- Slows a feeder's drive to half speed: a 13-tooth wheel drives it by roller chain 06B (9.525 mm pitch) over 134.3 mm centres.
- Sits on a 15 mm shaft between two other chain wheels. From its own chain's middle plane, their hubs end 8.5 mm in front and begin 12.5 mm behind.
- Those hubs are 26 mm across, and the stack is held only at its ends.
- A 5 mm wide key stands 2 mm out of the shaft. It runs through from the front neighbour and ends 10 mm behind the middle plane, with a round end.
- Torque up to 42 Nm, both ways, below 50 rpm.
- Greased chain, dust kept out by a cover. 1,200 a year.

Half speed from 13 teeth means 26, with a pitch diameter of 79 mm and 83 mm over the tips. The rim is a plain disc, 5.3 mm wide.

The hub does a second job. It reaches 8.5 mm to the front and 12.5 mm to the rear, so it touches both neighbours and no spacer rings are needed. It is therefore lopsided and goes on only one way round. Its 26 mm diameter matches the hubs beside it, so the stack bears on full faces.

About 16 mm of straight key lies inside the hub. The pressure there is 42 Nm / 8.3 mm / (2.4 x 16 mm) = 132 MPa, which C45 carries.

Disc and hub are turned from one piece and the bore is reamed. The gaps are then milled and the keyway broached, so the teeth run true to the shaft without a weld or a bolted joint.

CAD program (build123d, mm):

```python
"""Large sprocket."""

import math
from build123d import *

X = Vector(1, 0, 0)
Z = Vector(0, 0, 1)
POINT = math.tan(math.radians(20))  # height of a 140 degree drill point over its radius
EDGE = 0.5
CHAIN = 9.525
CHAIN_ROLLER = 6.35
TOOTH_W = 5.3
LARGE = 26
AXLE_D, SPROCKET_HUB, SPROCKET_L, KEY = 15, 26, 15, 5
KEYWAY = KEY + 0.03
ROWS = (36, 52, 72)
LARGE_HUB = (ROWS[0] + SPROCKET_L / 2 - ROWS[1], ROWS[2] - SPROCKET_L / 2 - ROWS[1])


def polar(r, angle):
    return (r * math.cos(math.radians(angle)), r * math.sin(math.radians(angle)))


def facing(sketch, way):
    """The sketch's one face, looking that way."""
    face = sketch.face()
    return face if face.normal_at().dot(way) > 0 else -face


def outline(points, plane=Plane.XZ, radius=0):
    with BuildSketch(plane) as sketch:
        with BuildLine():
            Polyline(*points, close=True)
        make_face()
        if radius:
            fillet(sketch.vertices(), radius)
    return facing(sketch.sketch, plane.z_dir)


def oblong(a0, a1, b0, b1, plane, radius=0):
    return outline([(a0, b0), (a1, b0), (a1, b1), (a0, b1)], plane, radius)


def spun(points, bore=0):
    """The half section of a turned piece from its outer contour."""
    return outline([(bore / 2, points[0][1]), *points, (bore / 2, points[-1][1])])


def along(places, way):
    return Locations(*[Plane(origin=p, z_dir=way).location for p in (places if isinstance(places, list) else [places])])


def bore(places, way, d, depth, lead=0.0, point=False):
    """Round holes from the places inward, with a lead-in chamfer and a drill's point if asked."""
    mouth = [(d / 2 + lead, 0), (d / 2, lead)] if lead else [(d / 2, 0)]
    with BuildPart(mode=Mode.PRIVATE) as tool:
        revolve(outline([(0, 0), *mouth, (d / 2, depth), (0, depth + point * POINT * d / 2)]), Axis.Z)
    with along(places, way):
        add(tool.part, mode=Mode.SUBTRACT)


def keyway(shaft, z0, z1):
    """DIN 6885 keyway in a hub."""
    extrude(oblong(0, shaft / 2 + 2.3, -KEYWAY / 2, KEYWAY / 2, Plane.XY.offset(z0)), amount=z1 - z0, mode=Mode.SUBTRACT)


def pitch_r(teeth):
    return CHAIN / 2 / math.sin(math.pi / teeth)


def tooth_gap(teeth):
    """ISO 606 gap along x: the floor of the seat, and the seat's end, the flank's middle and the tip on its +y side."""
    p, seat, flank = pitch_r(teeth), 0.505 * CHAIN_ROLLER, 0.12 * CHAIN_ROLLER * (teeth + 2)
    t = 70 - 45 / teeth
    end, centre = (Vector(p, 0) + Vector(polar(s, 180 - t)) for s in (seat, seat + flank))
    r = p + 2.5
    tip = Vector(polar(r, math.degrees(math.atan2(centre.Y, centre.X) - math.acos((centre.length ** 2 + r ** 2 - flank ** 2) / (2 * centre.length * r)))))
    return Vector(p - seat, 0), end, centre + ((end + tip) / 2 - centre).normalized() * flank, tip


def sprocket_rim(teeth):
    """(radius, z) of the toothed rim, which narrows to its tips."""
    tip, w = pitch_r(teeth) + 2, TOOTH_W / 2
    return [(tip - 4, -w), (tip, 1 - w), (tip, w - 1), (tip - 4, w)]


def cut_teeth(teeth):
    floor, end, mid, tip = tooth_gap(teeth)
    flip = lambda v: Vector(v.X, -v.Y)
    with BuildSketch() as gap:
        with BuildLine():
            ThreePointArc(end, floor, flip(end))
            ThreePointArc(flip(end), flip(mid), flip(tip))
            Polyline(flip(tip), flip(tip) + X, tip + X, tip)
            ThreePointArc(tip, mid, end)
        make_face()
    extrude([Rot(0, 0, k * 360 / teeth) * gap.face() for k in range(teeth)], amount=TOOTH_W / 2, both=True, mode=Mode.SUBTRACT)


def sprocket_shape(teeth):
    r, (low, top) = SPROCKET_HUB / 2, LARGE_HUB if teeth == LARGE else (-SPROCKET_L / 2, SPROCKET_L / 2)
    return [(r - EDGE, low), (r, low + EDGE), (r, -TOOTH_W / 2), *sprocket_rim(teeth), (r, TOOTH_W / 2), (r, top - EDGE), (r - EDGE, top)]


teeth = LARGE

shape = sprocket_shape(teeth)
low, top = shape[0][1], shape[-1][1]
with BuildPart() as wheel:
    revolve(spun(shape), Axis.Z)
    cut_teeth(teeth)
    bore((0, 0, top), -Z, AXLE_D, top - low, EDGE)
    keyway(AXLE_D, low, top)

result = wheel.part
```
